This cover keeps hands and dirt off the hand wheel of a chain hoist. Heights count from the side plate, places from the wheel's axis.

- Side plate: shield-shaped, about 175 mm wide and 179 mm high.
- Brake cover: stands on the plate inside this cover, 2.5 mm within the plate's outline all round, 26 mm high.
- Wheel: 126 mm across, between heights of 30 and 64 mm.
- Shaft end with nut and split pin: height 77 mm, within a radius of 11 mm.
- Three 8 mm studs at (±72, 46) and (0, -80). Spacer tubes on them end at 67.5 mm.
- A guide band of 69 mm outside radius is welded inside, against the face at 67.5 mm.
- Two chain strands hang down at 56 mm on either side. People pull them at a slant, with up to 400 N.
- Damp, dust and knocks; 3,000 a year.

A deep hood with a closed face suits drawing from sheet, and 3,000 a year can carry the die. I take 1.5 mm DC01, walls sloping 1.5 degrees and a 4.5 mm outside radius round the face, three thicknesses, so that it draws without tearing.

The face lies on the spacer tubes at 67.5 mm. Only the shaft's end needs more height, so a shallow dome rises 11 mm in the middle and clears it by 1.5 mm. The rim stops 0.8 mm short of the plate, so the nuts press on the tubes and not on the walls.

Below, the side walls are trimmed away for the two strands, and a narrow tongue of the face runs down to the lowest stud. Where a slanting chain would saw on a raw edge, a 3 mm bead is pressed and trimmed along its crest, which leaves a rolled lip.

The model, in CadQuery:

```python
"""Wheel cover. A hood over the wheel, open at both lower sides for the hand chain."""

import cadquery as cq

SHIELD = [(0, -98, 22), (86, -47, 92), (88, 60, 15), (0, 89, 80)]  # corners with their radii; the left half is alike
STAYS = [(-72, 46), (72, 46), (0, -80)]
STAY_THREAD = 8
ROUGH_PLAY = 0.7
COVER_T, COVER_DRAFT, RIM_GAP = 1.5, 1.5, 0.8
WHEEL_COVER_H, DOME_D, DOME_H = 69, 34, 11
LIP_AT, LIP_ANGLE, LIP, LIP_H = (43, -49), 38, (56, 12), 3


def rounded(corners):
    """An outline from (x, y, radius) corners."""
    outline = cq.Wire.makePolygon([cq.Vector(x, y, 0) for x, y, _ in corners], close=True)
    for x, y, radius in corners:
        if radius:
            corner = min(outline.Vertices(), key=lambda v: (v.Center() - cq.Vector(x, y, 0)).Length)
            outline = outline.fillet2D(radius, [corner])
    return outline


def mirrored(half):
    return half + [(-x, y, radius) for x, y, radius in half[::-1] if x]


def shield(inset=0):
    outline = cq.Workplane("XY").add(rounded(mirrored(SHIELD))).toPending()
    return outline.offset2D(-inset) if inset else outline


def pan(height, wall):
    """A drawn shield-shaped form: its outside, or what lies a wall's thickness inside."""
    form = shield(wall).extrude(height - wall, taper=COVER_DRAFT)
    return form.faces(">Z").edges().fillet(3 * COVER_T - wall)


def hood(wall):
    z = WHEEL_COVER_H - wall
    top = DOME_D / 2 - 0.2 * wall
    dome = cq.Solid.makeCone(top + 3 * DOME_H, top, DOME_H, pnt=cq.Vector(0, 0, z))  # room for the castle nut
    form = (
        pan(WHEEL_COVER_H, wall)
        .union(cq.Workplane(obj=dome))
        .edges(cq.selectors.BoxSelector((-1, -1, z - 1), (1, 1, z + DOME_H + 1)))
        .fillet(10)
    )

    x, y = LIP_AT
    length, width = LIP[0] - 0.7 * wall, LIP[1] - 0.7 * wall
    lips = (
        cq.Workplane("XY", origin=(0, 0, z))
        .pushPoints([(x, y)])
        .slot2D(length, width, LIP_ANGLE)
        .pushPoints([(-x, y)])
        .slot2D(length, width, -LIP_ANGLE)
        .extrude(LIP_H, taper=50)  # trimmed along their crests, these beads are the rolled lips that a slanting chain runs on
    )
    right, left = [
        cq.selectors.BoxSelector(
            (side * (x - 25), y - 21, z - 1), (side * (x + 25), y + 21, z + LIP_H + 1), boundingbox=True
        )
        for side in (1, -1)
    ]
    # the level edges: foot and crest
    return form.union(lips).edges(right + left).filter(lambda edge: edge.BoundingBox().zlen < 0.01).fillet(3)


WHEEL_COVER_TRIM = [(-95, 95, 0), (-95, 10, 0), (-76, 10, 0), (-76, -23, 25), (-13, -72, 6), (-7, -88, 5)]

trim = (
    cq.Workplane("XY")
    .add(rounded(mirrored(WHEEL_COVER_TRIM)))
    .toPending()
    .extrude(2 * WHEEL_COVER_H)
    .translate((0, 0, RIM_GAP))
)
notches = (
    cq.Workplane("XY")
    .pushPoints([(-86, 19, 30), (86, 19, 30)])
    .box(20, 20, WHEEL_COVER_H, centered=(True, True, False))  # leaves a lip over the brake cover
)
stay_holes = cq.Workplane("XY").pushPoints(STAYS).circle((STAY_THREAD + ROUGH_PLAY) / 2).extrude(2 * WHEEL_COVER_H)

cover = hood(0).cut(hood(COVER_T)).intersect(trim).cut(notches).cut(stay_holes)

result = cover
```
